Design the loose shelf for the cupboard in a bathroom cabinet. It holds up to 400 N of bottles, spread out, and the customer should be able to lift it out for cleaning.

The cupboard is 253 wide inside. From the front edge of its right wall to the back panel is 434, and the shelf has to stay within that depth so the door can shut. When open, the door still stands 22 into the opening on the left. Four spoon-shaped pins support it, two in each side wall, 37 from the front and 37 from the back of that space. Each has a collar 0.8 thick against the wall. A stop valve sits above, at the back by the right wall, so the shelf's top must stay within 25 of the pins. Expect steam and wet bottles. One per cabinet: 2,000 a year.

A plain board does this, provided it is stiff between the pins. I take 15 mm MDF, routed to 249 x 430 and painted all over, since every edge can get wet. That leaves 2 mm on each side: enough for the pins' collars and for lifting the shelf out, and small enough that the shelf's edges keep the pins in their holes. The open door leaves 253 - 22 = 231 mm to pass, so the shelf comes out with its left side raised: at 30° it takes up 249 x cos 30° + 15 x sin 30° = 223 mm. The right side stays down on its pins, below the stop valve.

The longer span runs front to back, 360 between pins. Half the load acting at the lever difference gives 200 N x (180 - 107.5) mm = 14.5 Nm. Over a section of 249 x 15 mm that is 1.6 MPa, low for MDF. Sag should be a millimetre or so, and has to be measured.

The edges of both faces are rounded by 1 mm, because paint thins on a sharp edge.

The front pins are 35 behind the shelf's edge. Pressing there with 60 to 70 N will tip it when empty, which I accept for a shelf that lifts out.

The part in FreeCAD (millimetres):

```python
"""Shelf."""

import FreeCAD as App
import Part
from FreeCAD import Vector

BOARD = 18
THIN = 15
EASE = 1
WIDTH = 740
DEPTH = 470
SETBACK = 21
INSIDE = WIDTH / 2 - BOARD
FRONT = -DEPTH / 2
REAR = DEPTH / 2
EDGE, BAY_X = FRONT + SETBACK, -84  # the front edge of the cupboard's right wall, and that wall's far face
BACK_Y = REAR - 15
GAP = 2


def ease(board, radius=EASE):
    """Rounds the edges of a board's two faces."""
    edges = [
        edge
        for face in board.Faces
        if abs(face.normalAt(0, 0).z) > 0.5
        for edge in face.Edges
    ]
    return board.makeFillet(radius, edges)


length = INSIDE + BAY_X - THIN - 2 * GAP
width = BACK_Y - EDGE - 2 * GAP
shelf = Part.makeBox(length, width, THIN, Vector(-length / 2, -width / 2, 0))
shelf = ease(shelf)

result = shelf
Part.show(result)
```
